- Sets the height of a sliding clip that holds a well plate on a rack.
- Datum: the channel floor in the rack's base, on the screw's axis, z up.
- Base: M10 x 1.5 thread from z = 0 to -10, then a recess 12 mm across, open below. The bench is at z = -22.7.
- The clip, 0.8 mm sheet with a 4.4 mm slot, slides on the screw's top end. That end must travel from z = 0 to 9.5 and stop there by itself, with at least 6 mm of thread engaged.
- A thumbscrew clamps on the top end with about 120 N: shoulder 4 mm across, M3 shank 6 long, its first 1 mm without thread.
- A washer 8 mm across presses the clip down with 22.5 N.
- Turned from below with a 5 mm hex key.
- Load: 50 N sideways on the thumbscrew, 5.9 mm above the top end.
- Splashed with water and ethanol.
- 600 a year.

The travel fixes the length. A collar that meets the recess's end at the top of the stroke gives 9.5 + 10 mm above it, and with its own 1.5 mm the screw is 21 mm long. At the bottom its foot is still 1.7 mm off the bench.

I turn it from 303 stainless bar, which cuts freely and stands the splashes. A 2.5 mm relief above the collar lets the threading tool run out, and 7.5 mm of thread stays engaged at the top.

The top edge has a 1 mm chamfer, which leaves an 8 mm face under the clip, as wide as the washer. Its M3 hole starts with a 3.25 mm mouth, 1.2 mm deep, to clear the thumbscrew's plain length, so that the shoulder seats. The hex socket is broached 4 mm deep over a pilot hole 5.5 mm deep, which leaves room for the chips.

CAD program (build123d, mm):

```python
"""Height screw, z up from the collar's lower face, not from the channel floor; its top end is at z = 21."""

from math import radians, tan
from build123d import *

EDGE_BREAK = 0.3
LIFT_M, LIFT_PITCH, LIFT_ROOT, LIFT_ROOT_FLAT, LIFT_CHAMFER = 10, 1.5, 8.2, 0.25, 1
LIFT_L = 21
COLLAR_D = 11.5
COLLAR_T = 1.5
RELIEF_D, RELIEF_W = 7.8, 2.5
KEY_AF, KEY_DEPTH, KEY_PILOT_DEPTH = 5.05, 4, 5.5  # for a 5 mm key
THUMB_M = 3
THUMB_CORE, THUMB_TAP_DEPTH, MOUTH_D, MOUTH_DEPTH = 2.5, 7.5, 3.25, 1.2  # its hole in the height screw
UP = (Align.CENTER, Align.CENTER, Align.MIN)


def thread_turn():
    """One turn of the height screw's groove."""
    depth = (LIFT_M - LIFT_ROOT) / 2 + 0.1
    root, mouth = LIFT_ROOT_FLAT / 2, LIFT_ROOT_FLAT / 2 + depth * tan(radians(30))
    with BuildPart() as turn:
        with BuildSketch(Plane.XZ):
            with Locations((LIFT_ROOT / 2, 0)):
                Polygon((0, root), (0, -root), (depth, -mouth), (depth, mouth), align=None)
        sweep(path=Edge.make_helix(LIFT_PITCH, LIFT_PITCH, LIFT_M / 2), is_frenet=True)
    return turn.part


turn, start = thread_turn(), COLLAR_T + RELIEF_W
with BuildPart() as screw:
    with Locations((0, 0, start)):
        Cylinder(LIFT_M / 2, LIFT_L - start, align=UP)
    chamfer(screw.edges().sort_by(Axis.Z)[-1], LIFT_CHAMFER)
    for n in range(-1, round((LIFT_L - start) / LIFT_PITCH) + 1):
        add(Pos(Z=start + n * LIFT_PITCH) * turn, mode=Mode.SUBTRACT)
    Cylinder(RELIEF_D / 2, start, align=UP)
    Cylinder(COLLAR_D / 2, COLLAR_T, align=UP)
    chamfer(screw.edges().sort_by(Axis.Z)[0], EDGE_BREAK)
    with Locations((0, 0, LIFT_L)):
        CounterBoreHole(THUMB_CORE / 2, THUMB_M / 2, THUMB_TAP_DEPTH)
        Hole(MOUTH_D / 2, MOUTH_DEPTH)
    Hole(KEY_AF / 2, KEY_PILOT_DEPTH)
    with Locations((0, 0, KEY_PILOT_DEPTH)):
        Cone(KEY_AF / 2, 0, KEY_AF / 2 * tan(radians(20)), align=UP, mode=Mode.SUBTRACT)
    with BuildSketch():
        RegularPolygon(KEY_AF / 2, 6, major_radius=False)
    extrude(amount=KEY_DEPTH, mode=Mode.SUBTRACT)

result = screw.part
```
